Mortar drips on the control panel and mains inlet of a plastering machine, so they need a cover that one hand can lift out of the way and that falls back by itself. It is fixed to the vertical front by three 4.2 mm tapping screws in a level row, 186.5 mm apart; from the middle one, the panel runs from 149 mm left to 172 mm right and from 23 to 133 mm down, and the plug, 98 mm left, stands out 100 mm from 54 mm down. The cover should reach at least 50 mm below the panel and survive water, grit and knocks; 400 are needed a year.

A hinged lid would need a hinge that mortar can jam. One springy sheet does both jobs: 1 mm PET, laser cut and bent hot over a form. Lifted by 70 degrees, it flexes along its 98 mm roof, which strains its surfaces by only about 1%, so it returns by itself.

From the fixing strip the sheet steps out 98 mm as a small roof, sloping 12 mm down so that drips run off. It then hangs outward at a slight angle to 125 mm, which as drawn clears the plug by about 3 mm at its top and by more further down. Its own weight, with about 1 N hanging from the roof's end, lets the roof sag by about 5 mm and tips the hanging part in by about 4 degrees. That uses up the 3 mm, so the sheet may rest lightly on the plug, which does no harm: the plug is still covered.

At 403 mm wide it overlaps the panel on both sides. Its lower edge is 210 mm below the fixings, 77 mm under the panel, and it stays open below for the plug's lead.

The bends have a 4 mm inside radius, so the plastic isn't creased where it flexes. Three 4.5 mm holes take the screws.

CAD program (build123d, mm):

```python
"""Flap, drawn where it sits on the machine: x to the operator's right, y into the front, z up.

The front's face is y = -110, and the middle fixing is at x = -66.5, z = 315.
"""

from math import acos, sin, tan
from build123d import *

CLEAR = {3: 3.4, 4: 4.5, 5: 5.5, 6: 6.6, 8: 9, 10: 11}
FACE_Y = -110
FLAP_X, FLAP_T, FLAP_LINE = (-268, 135), 1, [(FACE_Y, 324), (FACE_Y, 302), (-208, 290), (-235, 105)]
FLAP_SCREWS = [(x, 315) for x in (FLAP_X[0] + 15, sum(FLAP_X) / 2, FLAP_X[1] - 15)]


def at(point, z=(0, 0, 1), x=None):
    """A place whose z points the given way."""
    z = Vector(z).normalized()
    return Location(Plane(point, x or ((0, 1, 0) if abs(z.X) > 0.9 else (1, 0, 0)), z))


def front(point, y=FACE_Y):
    """At a point (x, z) of the front view, with z toward the operator."""
    return at((point[0], y, point[1]), (0, -1, 0))


DOWN = (Align.CENTER, Align.CENTER, Align.MAX)


def drill(d, depth, *places):
    """Holes that run in from each place, against its z."""
    with Locations(*places):
        Cylinder(d / 2, depth, align=DOWN, mode=Mode.SUBTRACT)


def path(points, closed):
    """Lines through points (x, y) or (x, y, corner radius), with tangent arcs at the corners."""
    corners = []
    for k, point in enumerate(points):
        here = Vector(*point[:2])
        if len(point) == 2 or not point[2]:
            corners.append((here, None, here))
            continue
        back, on = ((Vector(*points[i % len(points)][:2]) - here).normalized() for i in (k - 1, k + 1))
        half = acos(back.dot(on)) / 2
        reach = point[2] / tan(half)
        corners.append((here + back * reach, here + (back + on).normalized() * (point[2] / sin(half) - point[2]), here + on * reach))
    edges = []
    for k, (start, middle, end) in enumerate(corners):
        if middle:
            edges.append(Edge.make_three_point_arc(start, middle, end))
        if (closed or k + 1 < len(corners)) and (corners[(k + 1) % len(corners)][0] - end).length > 1e-6:
            edges.append(Edge.make_line(end, corners[(k + 1) % len(corners)][0]))
    return edges


def upright(edges):
    face = Face(Wire(edges))
    return face if face.normal_at().Z > 0 else -face


def outline(*points):
    """Adds a face with rounded corners to the current sketch."""
    add(upright(path(points, True)))


def bent(line, thickness, radius):
    """Adds the section of a bent sheet whose one face follows the line; the sheet lies to its left, or right if thickness is negative."""
    points = [Vector(*point) for point in line]
    normals = [Vector(0, 0, 1).cross(b - a).normalized() for a, b in zip(points, points[1:])]
    near, far = [], []
    for k, point in enumerate(points):
        a, b = normals[max(k - 1, 0)], normals[min(k, len(normals) - 1)]
        other, turn = point + (a + b) * (thickness / (1 + a.dot(b))), a.cross(b).Z * thickness
        radii = (0, 0) if abs(turn) < 1e-9 else (radius + abs(thickness), radius) if turn > 0 else (radius, radius + abs(thickness))
        near.append((point.X, point.Y, radii[0]))
        far.append((other.X, other.Y, radii[1]))
    outline(*near, *far[::-1])


with BuildPart() as flap:
    with BuildSketch(Plane.YZ.offset(FLAP_X[0])):
        bent(FLAP_LINE, -FLAP_T, 4)
    extrude(amount=FLAP_X[1] - FLAP_X[0])
    drill(CLEAR[4], FLAP_T, *(front(point, FACE_Y - FLAP_T) for point in FLAP_SCREWS))

result = flap.part
```
